- Moves at least 15 m³/h of pool water straight up through a cleaning robot. The reaction also presses the robot to the floor and walls.
- Datum: the shaft's axis, z up from the pool floor.
- Shaft: 8 mm, with one flat 3 mm from its centre from z = 156 up; below z = 155 it thickens to 10 mm. It ends at z = 172 and has an M4 thread in its end.
- It turns anticlockwise seen from above, at 2,800 rpm, with 0.28 N·m and 0.5 N·m at the peak.
- A fixed round duct surrounds it, 70.8 mm in bore, widening below z = 162.
- The motor's nose ends below, at z = 150.6; a fixed grille starts above, at z = 182.
- Fine grit gets through the filter; the water is chlorinated or salt.
- 20,000 a year.

Glass-filled polypropylene stands pool water and keeps thin blades stiff, and injection moulding gives hub and blades in one shot.

The propeller is 68 mm across, which leaves 1.4 mm to the duct: small enough to limit backflow, with room for grit. It has four twisted blades, 2.6 mm thick measured along the axis. Near the tip their pitch is about 58 mm, so without slip they would move some 34 m³/h at 2,800 rpm. That leaves about half for slip and the filter's resistance; the real flow is to be tested.

Seen from above the blades do not overlap. Each spans about 53° of its 90° at the tip and 80° beside the hub, so a two-part mould that parts along the middle of the blades needs no slides. The blades' middle meets the hub from about z = 161 to 171, so a hub that tapered by 1° both ways from z = 166 would catch the mould halves by about 0.06 mm over and under each blade. The hub is therefore straight, 15 mm across, from z = 160 to 172, and tapers by 1° only beyond. The straight part leaves the mould without a taper, since the plastic shrinks away from the steel round it.

The 15 mm hub has a D-shaped bore that takes the torque on the shaft's flat. Its closed top is 2 mm thick, and one M4 screw clamps it to the shaft's end.

CAD program (CadQuery, mm):

```python
"""Propeller."""

import math
import cadquery as cq

SHAFT_D = 8
SHAFT_FLAT = 3
PROP_R, PROP_H, PROP_MIDDLE, PROP_BLADES = 34, (156, 174), 166, 4
HUB_STRAIGHT = (160, 172)  # the mould parts along the blades' middle, which meets the hub between these heights


def lean_of(length, draft=0.5):
    return length * math.tan(math.radians(draft))


def flatted(d, z):
    """The section of a shaft with its flat."""
    flat = SHAFT_FLAT + (d - SHAFT_D) / 2
    x = math.sqrt((d / 2) ** 2 - flat**2)
    return cq.Workplane("XY", origin=(0, 0, z)).moveTo(-x, flat).threePointArc((0, -d / 2), (x, flat)).close()


def blade_loft(lower, upper):
    """A twisted blade, between two heights over its middle line; it lifts the water when it turns anticlockwise, seen from above."""
    middle, sections = PROP_MIDDLE, []
    for r, y, z in ((6, 5, 5.5), (PROP_R + 1, 17, 4.5)):
        corners = [(-1, lower), (1, lower), (1, upper), (-1, upper)]
        sections.append(cq.Wire.makePolygon([cq.Vector(r, s * y, middle - s * z + h) for s, h in corners], close=True))
    return cq.Workplane(obj=cq.Solid.makeLoft(sections, True))


low, top = PROP_H
blade = blade_loft(-1.3, 1.3).intersect(cq.Workplane("XY", origin=(0, 0, low)).circle(PROP_R).extrude(top - low))

hub_low, hub_top = HUB_STRAIGHT
propeller = (
    cq.Workplane("XZ")
    .polyline(
        [
            (0, low),
            (7.5 - lean_of(hub_low - low, 1), low),
            (7.5, hub_low),
            (7.5, hub_top),
            (7.5 - lean_of(top - hub_top, 1), top),
            (0, top),
        ]
    )
    .close()
    .revolve(360, (0, 0, 0), (0, 1, 0))
)
for k in range(PROP_BLADES):
    propeller = propeller.union(blade.rotate((0, 0, 0), (0, 0, 1), k * 360 / PROP_BLADES))

propeller = propeller.cut(flatted(SHAFT_D + 0.34, low).extrude(top - 2 - low, taper=0.55))
propeller = propeller.cut(cq.Workplane("XY", origin=(0, 0, top)).circle(4.4 / 2).extrude(-2))

result = propeller
```
